A winding knob has to spin freely on the end of a crank, and your part joins the two for good. Measure from the crank's outer face.

The crank there is 3 mm aluminium with a 4.2 mm hole, countersunk at 90° to 5.6 mm on the back, where nothing may stand proud. The knob is plastic and 25 mm long. Its bearing bore is 13 mm long and tapers from 6.5 mm at the foot to 6.3 mm; beyond that is a recess 8.4 mm wide, open at the top. An ISO 7092 M4 washer (4.3 × 8 × 0.5 mm) lies in the recess and keeps the knob on. The knob needs about 0.5 mm of end play that assembly can't squeeze out.

A hand may push sideways with 150 N, 17 mm from the crank's face. It gets wet and freezes. 10,000 a year.

The bending must stay out of the 4.2 mm hole. A plain 4.2 mm pin would see 150 × 17/7.3 = 350 MPa at the crank's face, too much for soft stainless steel. So the pin stands on the crank with a flange, 8.5 mm across and 1 mm thick, and carries the knob on a 6 mm shank. At the shank's root the stress is 150 × 16/21.2 = 113 MPa, and a 0.2 mm radius eases the corner a little.

The shank is 13.7 mm long above the flange, 0.7 mm more than the knob's bearing. The washer is riveted against its shoulder, so riveting clamps the washer and never the knob. The extra 0.2 mm is for the radius at the shank's root, which a knob pushed sideways can climb to its full height. A 0.4 mm radius would reach 6.8 mm across, wider than the bore's 6.5 mm foot, and would leave only 0.1 mm of a 0.5 mm play. The 0.2 mm radius reaches 6.4 mm, so a centred knob clears it, and a pushed one keeps 0.7 − 0.2 = 0.5 mm.

Both ends are 4.2 mm. The inner one fills the countersink flush; the outer one forms a head 5.6 mm across and 0.9 mm high. Stainless 304 suits the wet and rivets well. Every step lies on one axis, so the pin is cold headed from wire.

CAD program (CadQuery, mm):

```python
"""Axle. A flanged pin, riveted at both ends."""

import cadquery as cq

CRANK_T = 3
KNOB_BEARING = 13
WASHER_T = 0.5
FLANGE_D, FLANGE_T = 8.5, 1  # the axle stands on the crank with it
AXLE_D, AXLE_R, TENON_D, END_PLAY = 6, 0.2, 4.2, 0.7  # a knob pushed sideways climbs the radius, and keeps 0.5 mm of play
RIVET_D, RIVET_H = 5.6, 0.9  # one head is sunk flush in the crank
WASHER_Z = FLANGE_T + KNOB_BEARING + END_PLAY

axle = (
    cq.Workplane("XY")
    .circle(FLANGE_D / 2)
    .extrude(FLANGE_T)
    .union(cq.Workplane("XY").circle(AXLE_D / 2).extrude(WASHER_Z))
    .edges(cq.selectors.RadiusNthSelector(0))
    .edges("<Z")
    .fillet(AXLE_R)
)

tenon = (
    cq.Workplane("XY", origin=(0, 0, -CRANK_T))
    .circle(TENON_D / 2)
    .extrude(CRANK_T + WASHER_Z + WASHER_T)
)
sunk_head = cq.Workplane(
    obj=cq.Solid.makeCone(
        RIVET_D / 2, TENON_D / 2, (RIVET_D - TENON_D) / 2, pnt=cq.Vector(0, 0, -CRANK_T)
    )
)
rivet_head = (
    cq.Workplane("XY", origin=(0, 0, WASHER_Z + WASHER_T))
    .circle(RIVET_D / 2)
    .extrude(RIVET_H)
    .faces(">Z")
    .edges()
    .fillet(RIVET_H / 2)
)

result = axle.union(tenon).union(sunk_head).union(rivet_head)
```
